Background: the mouth of a metal module cage must be grounded all along its upper and lower edges to the bezel it passes through.
- Wall to be fitted: 0.25 thick, 28.75 wide, bare nickel silver. Take its front edge as y = 0 and its outer face as z = 0 (mm).
- Bezel: 1.0 sheet between y = 3.5 and 4.5; its edge is at z = 0.5. It slides on from the front.
- Inside the mouth a middle wall 0.25 thick meets this wall at x = 0, and side walls meet it beyond x = ±14.125.
- Modules pass close under the wall, so as little as possible may stand inside it.
- On the lower edge, the host board starts at y = 8.
- Contact must be spread along the width and survive repeated fitting of the bezel, from −40 to +85 °C.
- 400,000 a year, two to a cage.

With only 0.5 between wall and bezel, the spring has to be thin and low. It is phosphor bronze foil 0.05 thick, nickel plated, slit and formed as one strip.

Eleven fingers at 2.6 pitch, with slots of 0.45, spread the contact over 28.15 mm. Each finger is an arch that rises at 24° and peaks 0.7 off the wall at y = 4.0, the middle of the bezel sheet. The bezel therefore presses it in by 0.2. The front slope leads the bezel on. The rear tip is free and slides along the wall as the arch flattens. It ends at about y = 6.7, ahead of the board.

The front edge hooks round the rim. Only 0.05 of foil stands inside the mouth, for 0.55 of depth. The hook is notched 0.55 wide at the middle wall and cut back at both ends for the side walls. The flat band behind the rim gives room for spot welds.

CAD program (CadQuery, mm):

```python
"""Top finger strip."""

import math

import cadquery as cq

T = 0.25
CUT = 0.3
BAND = 6.8
FOIL, HOOK_L, CORNER = 0.05, 0.55, 0.9  # a bezel 0.5 off the walls presses the fingers in by 0.2
RIM_L, FINGER_GAP = 1.6, 0.45
FINGER_RISE, FINGER_R, KNEE_R, FINGER_LEG = 24, 3.8, 0.5, 0.7
TOP_FINGERS = 11
TOP_FINGER_PITCH = 2.6


def widen(stations, t):
    """The closed profile of width t about a line of straights and arcs."""
    left, right = (
        [(x - side * math.sin(a), y + side * math.cos(a)) for x, y, a in stations]
        for side in (t / 2, -t / 2)
    )
    face = cq.Workplane("YZ").moveTo(*left[0])
    for points in (left, right[::-1]):
        if points is not left:
            face = face.lineTo(*points[0])
        for i in range(1, len(points) - 1, 3):
            face = face.lineTo(*points[i]).threePointArc(points[i + 1], points[i + 2])
        face = face.lineTo(*points[-1])
    return face.close()


count = TOP_FINGERS
pitch = TOP_FINGER_PITCH
notch = T + CUT

# the middle line as (x, y, heading): its ends, and the start, middle and end of each bend
x, y, heading = 0, -T - FOIL / 2, math.pi
middle = [(HOOK_L, y, heading)]
hook = ((T + FOIL) / 2, -180, RIM_L)
knee, arch, toe = (KNEE_R, FINGER_RISE, FINGER_LEG), (FINGER_R, -2 * FINGER_RISE, FINGER_LEG), (KNEE_R, FINGER_RISE, CUT)
for radius, angle, length in (hook, knee, arch, toe):
    r = math.copysign(radius, angle)
    cx, cy = x - r * math.sin(heading), y + r * math.cos(heading)
    for part in (0, 0.5, 1):
        a = heading + part * math.radians(angle)
        middle.append((cx + r * math.sin(a), cy - r * math.cos(a), a))
    x, y, heading = middle[-1]
    x, y = x + length * math.cos(heading), y + length * math.sin(heading)
middle.append((x, y, heading))

fingers = widen(middle, FOIL).extrude((count * pitch - FINGER_GAP) / 2, both=True)

gaps = (
    cq.Workplane("XY")
    .center(0, RIM_L - CUT + FINGER_R)
    .rarray(pitch, 1, count - 1, 1)
    .slot2D(2 * FINGER_R, FINGER_GAP, 90)
    .extrude(BAND, both=True)
)
fingers = fingers.cut(gaps)

for x, width in ((0, notch), (count * pitch / 2, CORNER), (-count * pitch / 2, CORNER)):
    fingers = fingers.cut(cq.Workplane("XY", origin=(x, 0, -T)).box(width, 2 * HOOK_L, 2 * T))
    fingers = fingers.cut(cq.Workplane("XY", origin=(x, 0, 0)).box(width, 2 * T, 2 * T))

result = fingers
```
